Two ribs wall the payload bay of a survey drone's wing centre, at 130 mm either side of the centreline; 240 are needed a year. With y aft and z up, the wing there runs from y −263 to 311 and is 76 mm deep over its skins, which are 0.9 mm thick. Two spars, each 4 mm thick, cross at y −190 and 21.5. A 22 mm sleeve for the wing joiners passes at y 36, z −12, and presses down with about 430 N at 4 g. Cables cross near y 58, z 10. On one rib two radios are screwed by 2.2 mm tapping screws at y −169.5 and −102.5, z 14, and at y −93.5 and −30.5, z 10. An avionics opening begins at y 80.

The sleeve's 430 N on a 22 mm bore needs little thickness: in 3 mm wood it bears at 6.5 MPa. Aircraft plywood, laser-cut, gives that at low weight and takes glue well.

The rib starts 6 mm behind the leading edge and stops at y 73, short of the avionics opening. Slots 4.2 mm wide run up from its lower edge to half height, so it drops over both spars from above and locates itself. The sleeve's bore is 22.2 mm, to leave room for glue, and a 20 mm hole passes the cables.

I lighten it only at the nose and just ahead of the rear spar, because the radios need solid wood between. Their 1.7 mm pilot holes are in both ribs, so one drawing serves both sides.

The tight spot is between the rear slot and the sleeve's bore, where 1.3 mm of wood remains. The spar glued into the slot has to back it.

The model, in OpenSCAD:

```openscad
// Bay rib, drawn flat: X is the wing's y (aft), Y is its z (up), and the thickness runs along Z.

$fn = 96;

// x, front edge, back edge, z of the front, z of the back, thickness
STATIONS = [[0, -268, 322, 20, -28, 81], [160, -260, 305, 18, -27, 74], [327, -232, 252, 13, -26, 60], [480, -194, 192, 7, -25, 47],
            [620, -152, 149, 1, -23, 35], [760, -110, 144, -5, -22, 29], [1000, -36, 194, -15, -27, 25], [1250, 41, 245, -25, -32, 22],
            [1380, 85, 272, -31, -35, 19], [1500, 147, 297, -37, -37, 15], [1600, 206, 303, -42, -41, 10]];
CAMBER = 0.015;  // of the chord
REFLEX = 0.85;   // of the chord; the mean line turns up again behind it
SKIN = 0.9;
BOND = 0.15;  // glue line
RIB = 3;
SPAR = 4;
RIM = 10;  // wood left above and below a lightening hole
FRONT_SPAR_Y = -192;
MAIN_SPAR_Y = 19.5;
BAY_RIB_X = 130;
RIB_NOSE = 6;  // from the leading edge to the ribs
JOINER_Y = 36;
JOINER_Z = -12;
SLEEVE_D = 22;
AVIONICS_BAY = [-160, 160, 80, 215];
EAR = 7;
PILOT_D = 1.7;
RIB_RADIOS = [[60, [-136, 14]],  // radio modem: length, place
              [56, [-62, 10]]];  // recovery beacon
UP = 1;
DOWN = -1;
eps = 0.01;

X = BAY_RIB_X - RIB / 2;  // inboard face of the rib
OPENINGS = [[-238, -204], [-22, 10]];
SLOTS = [for (y = [FRONT_SPAR_Y, MAIN_SPAR_Y]) [y + SPAR / 2, SPAR + 0.2]];  // y and width of spars that cross from below
PILOTS = [for (radio = RIB_RADIOS, k = [-1, 1])
    [radio[1][0] + k * (radio[0] + EAR) / 2, radio[1][1], PILOT_D]];
HOLES = concat([[JOINER_Y, JOINER_Z, SLEEVE_D + 0.2], [58, 10, 20]], PILOTS);  // y, z, diameter

function steps(a, b, n) = [for (k = [0:n]) a + (b - a) * k / n];

// Cubic from a to b over a length h, with end slopes ra and rb, at t from 0 to 1.
function hermite(a, b, ra, rb, h, t) =
    (1 + 2 * t) * pow(1 - t, 2) * a + t * pow(1 - t, 2) * h * ra
    + t * t * (3 - 2 * t) * b + t * t * (t - 1) * h * rb;

function secant(m) = (STATIONS[m + 1] - STATIONS[m]) / (STATIONS[m + 1][0] - STATIONS[m][0]);

function rate(i) =
    i == 0 ? 0 * STATIONS[0]
    : i == len(STATIONS) - 1 ? secant(i - 1)
    : (secant(i - 1) + secant(i)) / 2;

// Edges and thickness at x, on smooth curves through the stations.
function station(x) =
    let (k = min(len([for (r = STATIONS) if (r[0] <= x) 1]) - 1, len(STATIONS) - 2),
         a = STATIONS[k],
         b = STATIONS[k + 1],
         h = b[0] - a[0],
         row = hermite(a, b, rate(k), rate(k + 1), h, (x - a[0]) / h))
    [for (j = [1:5]) row[j]];

// Half thickness of a NACA four-digit section of thickness 1, at s squared of the chord.
function airfoil(s) =
    5 * (0.2969 * s - 0.126 * pow(s, 2) - 0.3516 * pow(s, 4) + 0.2843 * pow(s, 6) - 0.1036 * pow(s, 8));

// The point of a skin's inner face at s squared of the chord.
function inner(x, s, side) =
    let (e = station(x),
         chord = e[1] - e[0] - SKIN,
         u = s * s,
         mean = e[2] + (e[3] - e[2]) * u + 8.5 * CAMBER * chord * u * (1 - u) * (REFLEX - u))
    [x, e[0] + SKIN + chord * u, mean + side * (airfoil(s) * (e[4] - 2 * SKIN - BOND) + BOND / 2)];

function normal(x, s, side) =
    let (spanwise = inner(x + 0.5, s, side) - inner(x - 0.5, s, side),
         n = cross(spanwise, inner(x, s + 1e-4, side) - inner(x, s - 1e-4, side)))
    n / norm(n) * side;

function chord_root(x, y) =
    let (e = station(x))
    sqrt(min(max((y - e[0] - SKIN) / (e[1] - e[0] - SKIN), 1e-6), 1));

// z of the face that lies depth outside a skin's inner face.
function height(x, y, side, depth) =
    let (s = chord_root(x, y))
    inner(x, s, side)[2] + depth / normal(x, s, side)[2];

// Lowest and highest z that stay a glue line inside the skins over the rib's thickness.
function limits(y) = [
    max(height(X, y, DOWN, -BOND), height(X + RIB, y, DOWN, -BOND)),
    min(height(X, y, UP, -BOND), height(X + RIB, y, UP, -BOND))
];

// Slope at a of the cubic through four points.
function end_slope(a, b, c, d) =
    let (h0 = norm(b - a), h1 = norm(c - b), h2 = norm(d - c),
         d0 = (b - a) / h0, d1 = (c - b) / h1, d2 = (d - c) / h2,
         q0 = (d1 - d0) / (h0 + h1),
         q1 = (d2 - d1) / (h1 + h2))
    d0 - h0 * q0 + h0 * (h0 + h1) * (q1 - q0) / (h0 + h1 + h2);

// Slopes from point i on that keep the curvature continuous.
function slopes(h, d, last, c, g, i = 1) =
    i == len(h) ? [last] :
    let (w = 2 * (h[i - 1] + h[i]) - h[i] * c,
         c1 = h[i - 1] / w,
         g1 = (3 * (h[i] * d[i - 1] + h[i - 1] * d[i]) - h[i] * g) / w,
         rest = slopes(h, d, last, c1, g1, i + 1))
    concat([g1 - c1 * rest[0]], rest);

// Smooth curve through the points p, with n facets between neighbours.
function spline(p, n = 16) =
    let (e = len(p) - 1,
         h = [for (i = [0:e - 1]) norm(p[i + 1] - p[i])],
         d = [for (i = [0:e - 1]) (p[i + 1] - p[i]) / h[i]],
         first = end_slope(p[0], p[1], p[2], p[3]),
         last = -end_slope(p[e], p[e - 1], p[e - 2], p[e - 3]),
         m = concat([first], slopes(h, d, last, 0, first)))
    concat([for (i = [0:e - 1], k = [0:n - 1]) hermite(p[i], p[i + 1], m[i], m[i + 1], h[i], k / n)], [p[e]]);

// The face between the skins.
module web(places) {
    edges = [for (u = places) limits(u)];
    last = len(places) - 1;
    low = [for (i = [0:last]) [places[i], edges[i][0]]];
    high = [for (i = [last:-1:0]) [places[i], edges[i][1]]];
    polygon(concat(spline(low), spline(high)));
}

// Round-ended opening, as high as the web allows between its two ends.
module lightening(a, b) {
    la = limits(a);
    lb = limits(b);
    d = min(round(min(la[1] - la[0], lb[1] - lb[0]) - 2 * RIM), b - a - 2);
    slope = atan2((lb[0] + lb[1] - la[0] - la[1]) / 2, b - a);
    translate([(a + b) / 2, (la[0] + la[1] + lb[0] + lb[1]) / 4])
        rotate(slope)
            hull()
                for (k = [-1, 1])
                    translate([k * (b - a - d) / 2, 0])
                        circle(d = d);
}

module rib() {
    front = station(X + RIB)[0];
    y0 = front + RIB_NOSE;
    y1 = AVIONICS_BAY[2] - 7;
    places = [for (r = steps(sqrt(y0 - front), sqrt(y1 - front), 18)) front + r * r];

    linear_extrude(RIB)
        difference() {
            web(places);
            for (o = OPENINGS)
                lightening(o[0], o[1]);
            for (s = SLOTS) {
                l = limits(s[0]);
                translate([s[0] - s[1] / 2, (l[0] + l[1]) / 2 + 0.1 - 60])
                    square([s[1], 60]);
            }
            for (h = HOLES)
                translate([h[0], h[1]])
                    circle(d = h[2]);
        }
}

rib();
```
